A wheel's gear motor has to be held beside its axle, on the fork leg. Datum: axle centre. The belt runs 55° above horizontal; "along" and "across" refer to it.

- Leg: four M6 on a 35 mm radius at 45°, two 8 mm pins on it at 0° and 180°. A 32 mm pulley hub passes through the middle. The wheel's 52 mm bearing lies flush in the leg's outer face, and this part must keep it from coming out.
- Gearbox, on the leg's side: centre 280 along, 80 diameter, pilot 60 × 3, four M6 on a 35 mm radius along and across, 25 mm shaft. It must slide 3 mm along to tension the belt.
- Tensioning block: two M6 at 227 along, ±15 across.
- Belt cover, outside: 92 wide round both centres, bulging below the belt on 28 mm radii round (66, -60) and (222, -58); M4 at (70, 0), (215, 0), (100, -56), (180, -56), (252, -46).
- Motor cover: its inside faces lie 106 and 216 out and 286 up; M4 screws enter downward at 194 out, inward at 186 up.
- Belt pull 2.5 kN; the motor's far end is supported.
- Outdoors; 40 a year.

The belt pulls the motor toward the axle, so this part works as a strut. At the axle an 8 mm plate, 92 wide less a 46 mm bore and two 6.6 mm holes, sees 2.5 kN / 262 mm² = 9.5 MPa. Strength is no issue.

Two details use the thickness. The gearbox's pilot sits in a 3.3 mm recess that leaves 4.7 mm, and the motor cover's M4 threads go into the plate's edge with 2 mm of metal on each side.

Everything else is flat, so I laser-cut it from 6061-T6, then drill, ream, tap and mill the recess. Shaft, pilot and gearbox screws all get slots 3 mm longer than wide, at 55°, which give the belt its take-up. Reamed 8 mm holes place the plate on the leg. The 46 mm bore clears the pulley's hub by 7 mm all round and laps 3 mm over the bearing's outer ring, so it must not be opened up. The outline follows the belt cover, with a rectangular wing that closes the motor cover's end.

The model, in CadQuery:

```python
"""Drive plate a. The motor stands on z = PLATE_T."""

import math
import cadquery as cq

LEG_BOLT_R = 35
BELT_ANGLE = 55
BELT_CENTRES = 279.9
MOTOR_U, MOTOR_UP = BELT_CENTRES * math.cos(math.radians(BELT_ANGLE)), BELT_CENTRES * math.sin(math.radians(BELT_ANGLE))
PILOT_D = 60
PILOT_H = 3
MOTOR_BOLT_R = 35
BELT_TAKE_UP = 3
JACK_S = 227
PLATE_T = 8
CASE_R = 46
CASE_SCREWS = [(70, 0), (215, 0), (100, -56), (180, -56), (252, -46)]  # along and across the belt
CASE_BULGE = [(66, -60), (222, -58)]
BOX_U0 = 104
BOX_U1 = 218
BOX_LOW = 170
BOX_TOP = 288
DOWEL_D = 8
PITCH = {3: 0.5, 4: 0.7, 5: 0.8, 6: 1, 8: 1.25, 10: 1.5, 12: 1.75, 16: 2}
TAP_DRILL = {3: 2.5, 4: 3.3, 5: 4.2, 6: 5, 8: 6.8, 10: 8.5, 12: 10.2, 16: 14}


def sin(degrees):
    return math.sin(math.radians(degrees))


def cos(degrees):
    return math.cos(math.radians(degrees))


def circle_of(radius, count, start=0):
    return [(radius * cos(start + k * 360 / count), radius * sin(start + k * 360 / count)) for k in range(count)]


def string_round(circles):
    """The outline of a string drawn round circles (x, y, radius), which are given anticlockwise."""
    turns = []
    for (x0, y0, r0), (x1, y1, r1) in zip(circles, [*circles[1:], circles[0]]):
        turns.append(math.degrees(math.atan2(y1 - y0, x1 - x0) - math.acos((r0 - r1) / math.hypot(x1 - x0, y1 - y0))))
    rim = lambda c, a: (c[0] + c[2] * cos(a), c[1] + c[2] * sin(a))
    path = cq.Workplane("XY").moveTo(*rim(circles[0], turns[-1]))
    for k, circle in enumerate(circles):
        a, b = turns[k - 1], turns[k]
        if k:
            path = path.lineTo(*rim(circle, a))
        path = path.threePointArc(rim(circle, a + (b - a) % 360 / 2), rim(circle, b))
    return path.close()


def tapped(d, point, normal, depth):
    """A blind tapped hole: the thread to depth, the core hole three pitches further."""
    place = cq.Plane(origin=point, normal=normal)
    thread = cq.Workplane(place).circle(d / 2).extrude(-depth)
    core = cq.Workplane(place).circle(TAP_DRILL[d] / 2).extrude(-(depth + 3 * PITCH[d]))
    return thread.union(core)


LEG_SCREWS, LEG_DOWELS = circle_of(LEG_BOLT_R, 4, 45), circle_of(LEG_BOLT_R, 2)
MOTOR_HOLES = circle_of(MOTOR_BOLT_R, 4, BELT_ANGLE)  # along and across the belt
BOX_T = 2
COVER_SCREW_U = (130, 194)
JACK_SCREWS = (-15, 15)
PILOT_RECESS = PILOT_H + 0.3


def along_belt(s, n):
    return s * cos(BELT_ANGLE) - n * sin(BELT_ANGLE), s * sin(BELT_ANGLE) + n * cos(BELT_ANGLE)


def case_outline():
    bulge = [(*along_belt(*p), 28) for p in CASE_BULGE]
    return string_round([(0, 0, CASE_R), *bulge, (MOTOR_U, MOTOR_UP, CASE_R)])


def box_end():
    return (
        cq.Workplane("XY", origin=(BOX_U0 + BOX_T, BOX_LOW - 30, 0))
        .box(BOX_U1 - BOX_U0 - 2 * BOX_T, BOX_TOP - BOX_T - (BOX_LOW - 30), PLATE_T, centered=False)
        .edges("|Z and >X and <Y").fillet(12)
        .edges("|Z and (<X or >Y)").fillet(4)
    )


def motor_slot(width, z, depth, places=((0, 0),)):
    """The motor slides along the belt, to tension it."""
    return (
        cq.Workplane("XY", origin=(MOTOR_U, MOTOR_UP, z))
        .pushPoints(places)
        .slot2D(width + BELT_TAKE_UP, width, BELT_ANGLE)
        .extrude(depth)
    )


result = (
    case_outline().extrude(PLATE_T)
    .union(box_end())
    .cut(motor_slot(36, 0, PLATE_T))
    .cut(motor_slot(6.6, 0, PLATE_T, MOTOR_HOLES))
    .cut(motor_slot(PILOT_D + 0.4, PLATE_T, -PILOT_RECESS))  # for the gearbox's pilot
)

# through holes
for d, places in [
    (46, [(0, 0)]),
    (DOWEL_D, LEG_DOWELS),
    (6.6, LEG_SCREWS + [along_belt(JACK_S, n) for n in JACK_SCREWS]),
    (4, [along_belt(*p) for p in CASE_SCREWS]),
]:
    result = result.cut(cq.Workplane("XY").pushPoints(places).circle(d / 2).extrude(PLATE_T))

# threads for the cover
result = (
    result
    .cut(tapped(4, (COVER_SCREW_U[1], BOX_TOP - BOX_T, PLATE_T / 2), (0, 1, 0), 8))
    .cut(tapped(4, (BOX_U1 - BOX_T, BOX_LOW + 16, PLATE_T / 2), (1, 0, 0), 8))
)
```
